If a welding robot's elbow overruns, a lug on the lower arm hits one of two pins that stand out of the elbow housing, 108 mm from the joint's axis. The drive can push with 1,000 N m. Measured from the housing's face, the lug begins 2 mm out, and the arm's surface sweeps past 20 mm out. The housing is heat-treated cast aluminium with reamed 22 mm sockets, 30 mm deep, and a polyurethane sleeve, 22 mm inside and 16 mm long, goes over each pin to soften the blow. The pins must stay put without a screw; 3,000 are needed a year.

The push is 1,000 N m / 0.108 m = 9.3 kN. A free length of 17 mm holds the whole 16 mm sleeve and stays 3 mm clear of the passing arm.

The lug bears on the outer 15 mm, so the lever is about 9.5 mm: 88 N m on a 22 mm pin gives 84 MPa. That is little for 42CrMo4, which leaves a reserve for a blow at speed. The aluminium is the weaker side. With the pin 30 mm deep, the socket's edge bears about 83 MPa at full push.

The pin is turned from tempered bar and ground 0.04 mm over the socket's size, so the press fit alone holds it. Chamfers of 1 mm start it into the socket and help the sleeve on. There is no head or shoulder, and blackening is enough against rust.

The model, in build123d:

```python
"""J3 stop pin."""

import math
from collections import namedtuple
from build123d import *

STOCK = 3  # left on cast faces for machining
LEAD_IN = 0.6
STOP_D = 22
STOP_SOCKET = {"J1": 50, "J2": 30, "J3": 30}  # the pins' depth in the castings
DRILL_POINT = 140
PITCH = {3: 0.5, 4: 0.7, 5: 0.8, 6: 1, 8: 1.25, 10: 1.5, 12: 1.75, 16: 2}


def polar(r, angle, x=0, y=0):
    return x + r * math.cos(math.radians(angle)), y + r * math.sin(math.radians(angle))


def arcs_of(circles):
    """Each circle with the angle at which the band meets it and the angle through which it lies on it."""
    normals = [math.degrees(math.atan2(b[1] - a[1], b[0] - a[0]) - math.acos((a[2] - b[2]) / math.dist(a[:2], b[:2])))
               for a, b in zip(circles, circles[1:] + circles[:1])]
    return [(x, y, r, normals[k - 1], (normals[k] - normals[k - 1]) % (360 if r >= 0 else -360)) for k, (x, y, r) in enumerate(circles)]


def outline(circles):
    arcs = [[polar(r, start + sweep * t, x, y) for t in (0, 0.5, 1)] for x, y, r, start, sweep in arcs_of(circles)]
    with BuildSketch() as sketch:
        with BuildLine():
            for arc, following in zip(arcs, arcs[1:] + arcs[:1]):
                if arc[0] != arc[2]:
                    ThreePointArc(*arc)
                Line(arc[2], following[0])
        make_face()
    return sketch.sketch.face()


def corners(*points):
    """The circles of a polygon with rounded corners (x, y, radius)."""
    if sum(a[0] * b[1] - a[1] * b[0] for a, b in zip(points, points[1:] + points[:1])) < 0:
        points = points[::-1]
    circles = []
    for before, (x, y, *r), after in zip(points[-1:] + points[:-1], points, points[1:] + points[:1]):
        a, b = (Vector(x, y) - Vector(*before[:2])).normalized(), (Vector(*after[:2]) - Vector(x, y)).normalized()
        radius = math.copysign(r[0], a.cross(b).Z) if r else 0
        centre = Vector(x, y) + Vector(-a.Y - b.Y, a.X + b.X) * (radius / (1 + a.dot(b)))
        circles.append((centre.X, centre.Y, radius))
    return circles


def oblong(x0, x1, y0, y1, r=0):
    return [(x0 + r, y0 + r, r), (x1 - r, y0 + r, r), (x1 - r, y1 - r, r), (x0 + r, y1 - r, r)]


def centred(w, h, r=0, x=0, y=0):
    return oblong(x - w / 2, x + w / 2, y - h / 2, y + h / 2, r)


def inset(circles, by):
    return [(x, y, r - by) for x, y, r in circles]


def slab(circles, z0, z1, draft=0, top=0, bottom=0):
    """An outline extruded from z0 to z1, with draft and with edge radii at its top and bottom."""
    with BuildPart() as body:
        if draft:
            loft([Pos(0, 0, z0) * outline(circles), Pos(0, 0, z1) * outline(inset(circles, (z1 - z0) * math.tan(math.radians(draft))))], ruled=True)
        else:
            extrude(Pos(0, 0, z0) * outline(circles), amount=z1 - z0, dir=(0, 0, 1))
        for radius, end in ((top, -1), (bottom, 0)):
            if radius:
                fillet(body.faces().sort_by(Axis.Z)[end].edges(), radius)
    return body.part


def turned(*profile):
    """A half section (radius, z, corner radius) revolved about z."""
    with BuildPart() as body:
        revolve(Plane.XZ * outline(corners(*profile)), axis=Axis.Z)
    return body.part


Facing = namedtuple("Facing", "name at w h stock", defaults=[STOCK])  # at: the middle of the finished face
Pocket = namedtuple("Pocket", "name at circles depth")  # at and places: the mouth
LeadIn = namedtuple("LeadIn", "name places d depth")  # at the mouth of a seat that is reamed, or finished from its far side
Drilled = namedtuple("Drilled", "name places d depth ream", defaults=[False])
Tapped = namedtuple("Tapped", "name places d depth pitch", defaults=[None])


def tap_drill(hole):
    """Pitch, drill size and drilled depth of a tapped hole."""
    pitch = hole.pitch or PITCH[hole.d]
    return pitch, round(hole.d - pitch + 0.01, 1), hole.depth + 2.5 * pitch


def plain_drill(hole):
    """Drill size and drilled depth of a plain or reamed hole."""
    return hole.d - hole.ream * (0.25 if hole.d > 13 else 0.2), hole.depth + hole.ream


def drill_tip(d):
    return d / 2 / math.tan(math.radians(DRILL_POINT / 2))


def machine(features):
    """Cuts the features from the part that is being built."""
    for cut in features:
        if isinstance(cut, Facing):
            tools = [cut.at * slab(centred(cut.w, cut.h), 0, cut.stock + 1)]
        elif isinstance(cut, Pocket):
            tools = [cut.at * slab(cut.circles, -cut.depth, 0.5)]
        else:
            r = cut.d / 2
            if isinstance(cut, Tapped):
                _, core, deep = tap_drill(cut)
                side = [(0, -deep - drill_tip(core)), (core / 2, -deep), (core / 2, -cut.depth), (r, -cut.depth), (r, 0.5)]
            elif isinstance(cut, Drilled):
                core, deep = plain_drill(cut)
                side = [(0, -deep - drill_tip(core)), (core / 2, -deep), *([(core / 2, -cut.depth), (r, -cut.depth)] if cut.ream else []), (r, 0.5)]
            elif isinstance(cut, LeadIn):
                side = [(0, -LEAD_IN - 1), (r - 1, -LEAD_IN - 1), (r + LEAD_IN + 0.5, 0.5)]
            else:
                side = [(0, -cut.depth), (r, -cut.depth), *([(r, -LEAD_IN), (r + LEAD_IN + 0.5, 0.5)] if cut.fit else [(r, 0.5)])]
            tool = turned(*side, (0, 0.5))
            tools = [at * tool for at in cut.places]
        add(tools, mode=Mode.SUBTRACT, clean=False)


def tip_radius(gear):
    return gear.module * (gear.teeth / 2 + 1 + gear.shift)


def cut_teeth(gear):
    """Cuts involute gaps, 20 degrees, from the blank that is being built; a tooth stands on +x."""
    pressure = math.radians(20)
    pitch, tip = gear.module * gear.teeth / 2, tip_radius(gear)
    base, root = pitch * math.cos(pressure), tip - 2.25 * gear.module
    involute = lambda a: math.tan(a) - a
    half = (gear.module * (math.pi / 2 - 2 * gear.shift * math.tan(pressure)) + gear.backlash) / (2 * pitch) - involute(pressure)
    start = max(base, root)
    flank = [polar(r, math.degrees(half + involute(math.acos(base / r)))) for r in (start, (start + tip) / 2, tip + 0.1)]
    foot = polar(root, math.degrees(math.atan2(flank[0][1], flank[0][0])))
    with BuildSketch(Plane.XY.offset(gear.z0)) as gap:
        with BuildLine():
            for side in (1, -1):
                ThreePointArc(*[(x, side * y) for x, y in flank])
                if base > root:
                    Line((foot[0], side * foot[1]), (flank[0][0], side * flank[0][1]))
            Line(foot, (foot[0], -foot[1]))
            Polyline(flank[2], (tip + gear.module, 0), (flank[2][0], -flank[2][1]))
        make_face()
    cutter = extrude(gap.sketch, amount=gear.z1 - gear.z0, dir=(0, 0, 1), mode=Mode.PRIVATE)
    add([Rot(0, 0, (k + 0.5) * 360 / gear.teeth) * cutter for k in range(gear.teeth)], mode=Mode.SUBTRACT)


def steps(*lengths, bore=0, edge=0.5):
    """The half section of a stepped shaft from (diameter, from, to), its ends chamfered; a bearing's journal begins with a short taper."""
    side = [[d / 2, z] for d, *ends in lengths for z in ends]
    for before, after in zip(side[1::2], side[2::2]):
        if abs(after[0] - before[0]) < 0.1:
            min(before, after)[1] += math.copysign(1, before[0] - after[0])
    (r0, z0), (r1, z1), r = side[0], side[-1], bore / 2
    hole = [(r + edge, z1), (r, z1 - edge), (r, z0 + edge), (r + edge, z0)] if bore else [(0, z1), (0, z0)]
    return [(r0 - edge, z0), (r0, z0 + edge), *side[1:-1], (r1, z1 - edge), (r1 - edge, z1), *hole]


STOP_PINS = {"J1": 60, "J2": 46, "J3": 17}
STOP_PIN = {axis: steps((STOP_D + 0.04, -STOP_SOCKET[axis], free), edge=1) for axis, free in STOP_PINS.items()}
section = STOP_PIN["J3"]
cuts = ()
gear = None

with BuildPart() as piece:
    revolve(Plane.XZ * outline(corners(*section)), axis=Axis.Z)
    machine(cuts)
    if gear:
        cut_teeth(gear)

result = piece.part
```
